A 2 mm metal roof has five openings over and beside a 2.4 GHz radio, and one insert must close them all against dust, level with the roof's top, and let the signal through. In the roof's plane, with u = 0 at its front bend and v = 0 in the middle (mm), the openings have 2 mm corner radii at: (−61, 104), (−61, 165), (−10, 165), (−10, 150); (−61, 68), (−61, 90), (−10, 136), (−10, 22); (−61, −60), (−61, 54), (−10, 8), (−10, −17); (−47, −112), (−47, −88), (−61, −84), (−61, −73), (−10, −30), (−10, −145); (−45, −165), (−45, −124), (−10, −156), (−10, −165). Underneath, nuts start at u = −75 and the roof's edges are at v = ±174; 60 a year, indoors.

The signal needs plastic, and five odd shapes on one backing would need a mould that 60 a year don't repay. The window is therefore PA12, printed from powder and painted.

A backing plate of 63 x 338 mm, 2 mm thick, lies under the roof. It reaches at least 4 mm past the openings on every side, which gives a continuous land for glue, and stays clear of the bend and the nuts.

Five raised fields, 2 mm high, fill the openings level with the top of the sheet, so no dirt collects in them. Each is 0.7 mm smaller all round than its opening. Powder printing holds about ±0.3%, or 0.5 mm at the outer ends, 165 mm from the middle, and paint takes another 0.1 mm, so with a gap of only 0.3 mm the end fields could jam in their openings. The 0.7 mm also leaves 0.1 mm for the openings' own tolerance. Glue fills the gap and is wiped level with the roof, so no dirt collects there either. The fields also locate the window while the glue sets, so it needs no screws.

The part in FreeCAD (millimetres):

```python
"""Antenna window. Plastic under the openings of the metal deck (the roof), through which the radio sends.

Drawn in its place in the machine: x runs forward, y to the left, z up from the floor. The roof's front bend lies at
x = -257, z = 179, and from there the roof falls by 10 degrees to the rear. In its plane u runs forward and v to the left.
"""

import FreeCAD as App
import Part
from FreeCAD import Vector
from math import sin, tan

SHEET = 2
ROOF_Z = 179
TAIL_SLOPE = 10
DECK_BEND = -257


def outline(corners, radius):
    """A polygon face in u, v with all corners rounded by the radius."""
    points = [Vector(u, v, 0) for u, v in corners]
    arcs = []
    for i, point in enumerate(points):
        back = (points[i - 1] - point).normalize()
        ahead = (points[(i + 1) % len(points)] - point).normalize()
        half = back.getAngle(ahead) / 2
        reach = radius / tan(half)
        middle = point + (back + ahead).normalize() * (radius / sin(half) - radius)
        arcs.append((point + back * reach, middle, point + ahead * reach))
    edges = []
    for i, (start, middle, end) in enumerate(arcs):
        edges.append(Part.Arc(start, middle, end).toShape())
        edges.append(Part.LineSegment(end, arcs[(i + 1) % len(arcs)][0]).toShape())
    return Part.Face(Part.Wire(edges))


def oblong(u0, u1, v0, v1, radius):
    return outline([(u0, v0), (u1, v0), (u1, v1), (u0, v1)], radius)


def slab(start, end, face):
    """Extrudes a face from start to end, measured square to the roof."""
    return face.translated(Vector(0, 0, start)).extrude(Vector(0, 0, end - start))


APRON = App.Placement(Vector(DECK_BEND, 0, ROOF_Z), App.Rotation(Vector(0, 1, 0), -TAIL_SLOPE))
ANTENNA_FIELDS = [[(-61, 104), (-61, 165), (-10, 165), (-10, 150)], [(-61, 68), (-61, 90), (-10, 136), (-10, 22)],
                  [(-61, -60), (-61, 54), (-10, 8), (-10, -17)], [(-47, -112), (-47, -88), (-61, -84), (-61, -73), (-10, -30), (-10, -145)],
                  [(-45, -165), (-45, -124), (-10, -156), (-10, -165)]]


def antenna_field(corners):
    return outline(corners, 2)


window = slab(-2 * SHEET, -SHEET, oblong(-67, -4, -169, 169, 3))
pads = [slab(-SHEET, 0, antenna_field(corners).makeOffset2D(-0.7)) for corners in ANTENNA_FIELDS]  # a gap for print tolerance and paint
window = window.multiFuse(pads).removeSplitter()
window.Placement = APRON

result = window
Part.show(result)
```
